We need a running seconds hand for a small dial on a dress watch, red-gold in colour, 300 a year.

It is soldered on a collet: a neck 0.77 mm across and 0.25 mm high, on a shoulder 1.05 mm across. Take that shoulder as height zero.
- Scale: strokes from 9.5 to 10.6 mm radius, dots centred on 11.3 mm. The hand should reach the dots.
- Below: the minute hand sweeps at −0.3 mm.
- Above: the crystal is at +0.45 mm. Its side wall comes as near as 11.9 mm to the axis.

The calibre gives this arbor very little torque, and the watch is worn in all positions, so the hand's weight must not help or hinder it noticeably. A fall of the watch can reach 5000 g. No moisture.

Low torque makes balance the main question. The blade is 11.3 mm long, to the dots, and tapers from 0.28 to 0.14 mm. Its area times arm is about 11.9 mm³. Behind the axis a 0.28 mm bar carries a ring of 1.3 mm with a 0.7 mm hole, centred at 7.2 mm. Together they give about 12.8 mm³, so the tail is heavier by only some 7%.

The hand is cut from brass strip, drilled, polished and gilt. At 0.2 mm thick it lies 0.25 mm under the crystal and 0.3 mm over the minute hand. The hub is 1.5 mm across, with a 0.8 mm hole that leaves a thin gap for solder round the neck.

The weak spot is a fall flat on the face. Taken as a steady 5000 g, the blade sees roughly 480 MPa beside the hub, which is about the yield of hard brass strip. The real shock is very short, but the hand may bend, so this has to be tested.

The part in OpenSCAD (millimetres):

```openscad
// Second hand.

$fn = 96;

SECOND_HOLE = 0.5;
REACH = 11.3;
WIDTH = 0.28;
HUB = 1.5;
THICK = 0.2;
COLLET_NECK = 0.3;
HAND_TIP = 0.14;
TAIL = 7.2;
TAIL_R = 0.65;
TAIL_HOLE = 0.7;

module pointer() {
    polygon([
        [0, -WIDTH / 2],
        [REACH, -HAND_TIP / 2],
        [REACH, HAND_TIP / 2],
        [0, WIDTH / 2]
    ]);
}

module hub() {
    circle(d = HUB);
}

// counterweight
module tail() {
    translate([-TAIL, -WIDTH / 2]) square([TAIL, WIDTH]);
}

module weight() {
    translate([-TAIL, 0]) circle(r = TAIL_R);
}

linear_extrude(height = THICK)
    difference() {
        union() {
            hub();
            pointer();
            tail();
            weight();
        }
        circle(d = SECOND_HOLE + COLLET_NECK);
        translate([-TAIL, 0]) circle(d = TAIL_HOLE);
    }
```
